We need 400 housings a year for a 100 W joint motor that gives 0.32 N m in a robot's forearm. All depths run back from the mounting face. A shield 43 mm across fills the first 6 mm and carries the front bearing; the stator, 42 mm across, ends at 27 mm. The rear bearing, 15 × 24 × 5 mm, starts at 29 mm and must be free to shift against a 0.6 mm spring washer.

At 36 mm sits a 44 mm brake with a 26 mm centring recess and three M2.5 screws on a 36 mm circle. One joint has a 62 mm recess, 4 mm deep, with a 49 mm bore behind it; the other has a flat face inside a 63 mm bore. Both have six M3 threads on 56 mm. A 5 mm cable passes alongside, its centre 27.5 mm off the axis. The motor's heat has to leave through the housing.

Everything that must run true lies on one axis, so the can is turned from 6061-T6 bar; holes and a cable notch are milled afterwards. Aluminium also carries the stator's heat to the flange.

The barrel is 48 mm across, which enters the 49 mm bore and clears the cable by 1 mm. Round the 42.06 mm stator bore that leaves a wall of 3 mm, ample for 0.32 N m. The stator is bonded against a step at 27 mm.

- The rear bearing's seat is 24.02 mm, 0.02 over its ring, so the ring can slide. It is 5.6 mm deep: 5 for the bearing and 0.6 for the washer.
- A 25.96 mm spigot, 1.5 mm high, centres the brake, and three M2.5 threads go through the bottom.
- The 4 mm flange fits the recess of one joint and the bore of the other. Its 9 mm notch lets a cable past between two screws.
- A 4 mm hole in the bottom passes the winding's leads.

CAD program (build123d, mm):

```python
"""Small can."""

import math
from types import SimpleNamespace as Size
from build123d import *

PLAY = 0.04             # off the shaft at a pilot
SLIDING = 0.02          # on the bore, or off the shaft, at the one ring of a floating bearing that must shift
LEAD_IN = -0.5          # in a half section a negative corner is a chamfer, a positive one a radius
PITCH = {2: 0.4, 2.5: 0.45, 3: 0.5, 4: 0.7, 5: 0.8, 6: 1, 8: 1.25, 10: 1.5, 16: 1.5}
CLEARANCE = {2: 2.4, 2.5: 2.9, 3: 3.4, 4: 4.5, 5: 5.5, 6: 6.6, 8: 9}
SHOULDER_AT = (-106, 336)
UPPER_ARM = Size(long=584, aside=7, angle=45.7)
ELBOW_LINK = Size(long=125, angle=114)
FOREARM = Size(long=480, angle=190.1)
J1_GEARS = Size(module=1, wheel=95, pinion=19, z=155, wide=10, backlash=0.08)
J1_OFFSET = J1_GEARS.module * (J1_GEARS.wheel + J1_GEARS.pinion) / 2
TURNTABLE = Size(d=203, low=163, high=181, riser=176, top=184, skirt=150, cavity=104, roof=167, grooves=(167, 171.5, 176), groove=2)
SHIM = Size(side=50, t=5, corner=6)
SEAT = Size(d=56, h=18, grooves=(6, 11), groove=2, bore=24, spigot=28, spigot_h=4)
MOTOR_PLATE = Size(w=60, front=42, back=58, h=11, corner=10)
SHOULDER = Size(d=180, face=95, wall=7, web=10, opening=92, rear_bore=146, entry=-52, entry_z=76)
BRACKET = Size(nose=130, low=39.5, floor=62, flange=177, t=10, recess=128, bore=26, track=8, flutes=48)
LOWER_DRUM = Size(face=55, back=-48, seat=-26, ring=10, mouth=108, spigot=32, bore=60, seams=(15, -75))
UPPER_DRUM = Size(face=56, back=-49, web=10, opening=80, neck=76, neck_wall=12, bore=49, entry=196, entry_z=(30, 16), slot=14, seams=(-130,),
                  rows=((5, 59, 46), (35, 57, 46), (58, 51, 45), (78.5, 41, 40)))  # along, half high, half wide
SLEEVE = Size(d=78, bore=63, end=173, flange=6, recess=75, seat=164, way=10.5)
SMALL = Size(can=48, stator=42, long=20, rotor=24, bearing=(15, 24, 5), hollow=9, nose=14, nose_long=13, flange=62, square=None, t=4, pcd=56, count=6, screw=3,
             pilot=30, brake=44, brake_h=11, stack_pcd=36, stack_screw=2.5, brake_long=12, socket=(12, 30), plain=2)
MEDIUM = Size(can=58, stator=52, long=26, rotor=30, bearing=(15, 24, 5), hollow=0, nose=12, nose_long=18, flange=79, square=60, t=5, pcd=70, count=4, screw=5,
              pilot=30, brake=54, brake_h=13, stack_pcd=44, stack_screw=3, brake_long=14, socket=(22, 37), plain=2)
LARGE = Size(can=80, stator=73, long=30, rotor=42, bearing=(20, 32, 7), hollow=0, nose=16, nose_long=32, flange=108, square=84, t=6, pcd=96, count=4, screw=6,
             pilot=50, brake=72, brake_h=15, stack_pcd=60, stack_screw=3, brake_long=16, socket=(22, 48), plain=17)
ENCODER_H = 5
DRIVE_LIFT = 2
DRIVE_T = 1.6
LEAD_WAY = 4
WAVE_WASHER = 0.6
STACK_PILOT = 1.5
BRAKE_SCREWS_AT = 30
STACK_SCREWS_AT = 60
ENCODER_SCREWS_AT = 90
for m in (SMALL, MEDIUM, LARGE):
    m.front = m.bearing[2] + 1              # inner face of the shield
    m.stator_end = m.front + 1 + m.long
    m.rear = m.stator_end + 2               # inner face of the can's bottom
    m.end = m.rear + m.bearing[2] + 2
    m.encoder = m.end + m.brake_h
    m.drive = m.encoder + ENCODER_H
    m.tail = m.bearing[0] - 2
    m.spigot = m.bearing[1] + 2             # centres the brake, which centres the encoder
    m.lead = m.stator / 2 - 4.5             # the winding's leads leave on this radius
J3_REDUCER = Size(d=86, long=26, flange=(107, -22, -12), out=70, out_long=9, race=60, input=24, hollow=0, ratio=160)
J4_REDUCER = Size(d=62, long=24, flange=(74.9, -11, -6), out=54, out_long=4, race=48, input=20, hollow=10, ratio=80)


def spin(angle):
    return Rot(0, 0, angle)


FLIP, ALONG = Rot(180, 0, 0), Rot(0, 90, 0)
WORLD = Location()
SIDE = Rot(90, 0, 0)
J2_AT = SIDE * Pos(*SHOULDER_AT)
J2_BACK = J2_AT * FLIP
ARM = J2_AT * spin(UPPER_ARM.angle)
J3_AT = ARM * Pos(UPPER_ARM.long, UPPER_ARM.aside)
LINK = J3_AT * spin(ELBOW_LINK.angle - UPPER_ARM.angle)
FORE = LINK * Pos(ELBOW_LINK.long, 0) * spin(FOREARM.angle - ELBOW_LINK.angle)
ROLL = FORE * ALONG
SHIM_AT = Pos(J1_OFFSET, 0, TURNTABLE.top)
SEAT_AT = SHIM_AT * Pos(0, 0, SHIM.t)
PLATE_AT = SEAT_AT * Pos(0, 0, SEAT.h)
HOOD_AT = PLATE_AT * Pos(0, 0, MOTOR_PLATE.h)
J1_MOTOR = HOOD_AT * spin(90)               # a cartridge's socket looks along its x
J2_MOTOR = J2_BACK * Pos(0, 0, BRACKET.floor) * spin(-SHOULDER.entry)
J3_MOTOR = J3_AT * Pos(0, 0, LOWER_DRUM.seat - J3_REDUCER.flange[2]) * spin(180)
SOCKETS_FRONT = spin(180)
J4_MOTOR = ROLL * Pos(0, 0, SLEEVE.seat + J4_REDUCER.flange[2]) * FLIP * SOCKETS_FRONT
J5_MOTOR = ROLL * Pos(0, 0, UPPER_DRUM.neck) * FLIP * SOCKETS_FRONT
SMALLS, MEDIUMS, LARGES = [J4_MOTOR, J5_MOTOR], [J1_MOTOR, J3_MOTOR], [J2_MOTOR]


def circle_of(pcd, count, z=0, first=0, facing=WORLD):
    return [spin(first + 360 * k / count) * Pos(pcd / 2, 0, z) * facing for k in range(count)]


def screws(d, long, grip, frames, places, head="cap"):
    """A set of screws that clamp grip millimetres, at places in one frame or in several."""
    frames = frames if isinstance(frames, list) else [frames]
    return Size(d=d, long=long, grip=grip, head=head, first=[frames[0] * p for p in places], places=[f * p for f in frames for p in places])


def flange_places(m):
    return circle_of(m.pcd, m.count, m.t, 180 / m.count)


def cartridge_screws(m, frames):
    """Brake, encoder and drive have three screws each, so that a drive is changed with the brake holding and the zero kept."""
    d, floor = m.stack_screw, m.encoder - 1
    layers = ((m.brake_long, m.end, floor - d - 0.5, BRAKE_SCREWS_AT), (8, floor, m.drive - d - 0.2, ENCODER_SCREWS_AT), (14, floor, m.drive + DRIVE_LIFT + DRIVE_T, STACK_SCREWS_AT))
    return [screws(d, long, seat - base, frames, circle_of(m.stack_pcd, 3, seat, first)) for long, base, seat, first in layers]


for m, frames in ((SMALL, SMALLS), (MEDIUM, MEDIUMS), (LARGE, LARGES)):
    m.first, (m.brake_screws, m.encoder_screws, m.stack_screws) = frames[0], cartridge_screws(m, frames)


def outline(points, plane=Plane.XY):
    """A sketch through (u, v) points; a third number is that corner's radius, or its chamfer if negative."""
    if sum(a[0] * b[1] - a[1] * b[0] for a, b in zip(points, [*points[1:], points[0]])) < 0:
        points = points[::-1]
    corner_points, path = [Vector(p[:2]) for p in points], []
    for k, point in enumerate(points):
        here, size = corner_points[k], point[2] if len(point) > 2 else 0
        back, on = ((corner_points[(k + step) % len(points)] - here).normalized() for step in (-1, 1))
        half = math.radians(back.get_angle(on)) / 2
        setback = size / math.tan(half) if size > 0 else -size
        crown = here + (back + on).normalized() * (size / math.sin(half) - size) if size > 0 else None
        path.append((here + back * setback, crown, here + on * setback))
    edges = []
    for (start, crown, end), following in zip(path, path[1:] + path[:1]):
        if start != end:
            edges.append(Edge.make_line(start, end) if crown is None else Edge.make_three_point_arc(start, crown, end))
        if end != following[0]:
            edges.append(Edge.make_line(end, following[0]))
    return plane * Face(Wire(edges))


def rounded(points, r):
    return [(*p, r) for p in points]


def turn(points, at=WORLD, mode=Mode.ADD):
    """Revolves a half section of (diameter, z) points about the z of at."""
    revolve(at * outline([(p[0] / 2, *p[1:]) for p in points], Plane.XZ), Plane(at).location.z_axis, mode=mode)


def round_bar(d, z0, z1, places=(WORLD,), mode=Mode.ADD):
    with Locations(*[p * Pos(0, 0, (z0 + z1) / 2) for p in places]):
        Cylinder(d / 2, abs(z1 - z0), mode=mode)


def bore(d, z0, z1, places=(WORLD,)):
    round_bar(d, z0, z1, places, Mode.SUBTRACT)


def block(x, y, z, at=WORLD, corner=0, mode=Mode.ADD):
    """A block between two values on each axis, with its upright edges rounded."""
    plan = [(x[0], y[0]), (x[1], y[0]), (x[1], y[1]), (x[0], y[1])]
    prism(rounded(plan, corner), *z, at, mode)


def prism(points, z0, z1, at=WORLD, mode=Mode.ADD, taper=0):
    extrude(at * outline(points, Plane.XY.offset(z0)), z1 - z0, taper=taper, mode=mode)


def both(size):
    return -size, size


def inside(frame, places):
    return [frame.inverse() * p for p in places]


def tapped(s, frame, through=0, before=0.0):
    """Tapped holes for a set of screws: blind, with the tap drill going on, or through a wall so thick."""
    places, pitch = inside(frame, s.first), PITCH[s.d]
    end = s.grip + through if through else s.long + 1.5 * pitch
    bore(s.d, -end, before - s.grip, places)
    if not through:
        bore(round(s.d - pitch + 0.04, 1) if s.d > 3 else s.d - pitch, -end - 2 * pitch, -end, places)


m = SMALL

seat, wide, top = m.bearing[1] + SLIDING, m.bearing[2] + WAVE_WASHER, m.end + STACK_PILOT
with BuildPart() as can:
    turn([(m.stator + 1, 0, LEAD_IN), (m.flange - PLAY, 0), (m.flange - PLAY, m.t, LEAD_IN), (m.can, m.t), (m.can, m.end, LEAD_IN), (m.spigot - PLAY, m.end), (m.spigot - PLAY, top, -0.3),
          (seat - 4, top), (seat - 4, m.rear + wide), (seat, m.rear + wide), (seat, m.rear, -0.3), (m.stator - 3, m.rear), (m.stator - 3, m.stator_end), (m.stator + 0.06, m.stator_end), (m.stator + 0.06, m.front), (m.stator + 1, m.front)])
    if m.square:
        block(both(m.square / 2), both(m.square / 2), (0, top), mode=Mode.INTERSECT)
    else:
        block((m.can / 2 + 0.3, m.flange), both(4.5), (0, m.t), corner=2.5, mode=Mode.SUBTRACT)              # cable notch
    bore(CLEARANCE[m.screw], -m.t, 0, flange_places(m))
    tapped(m.brake_screws, m.first, through=m.end - m.rear)
    bore(LEAD_WAY, m.rear, m.end, [Pos(m.lead, 0)])

result = can.part
```
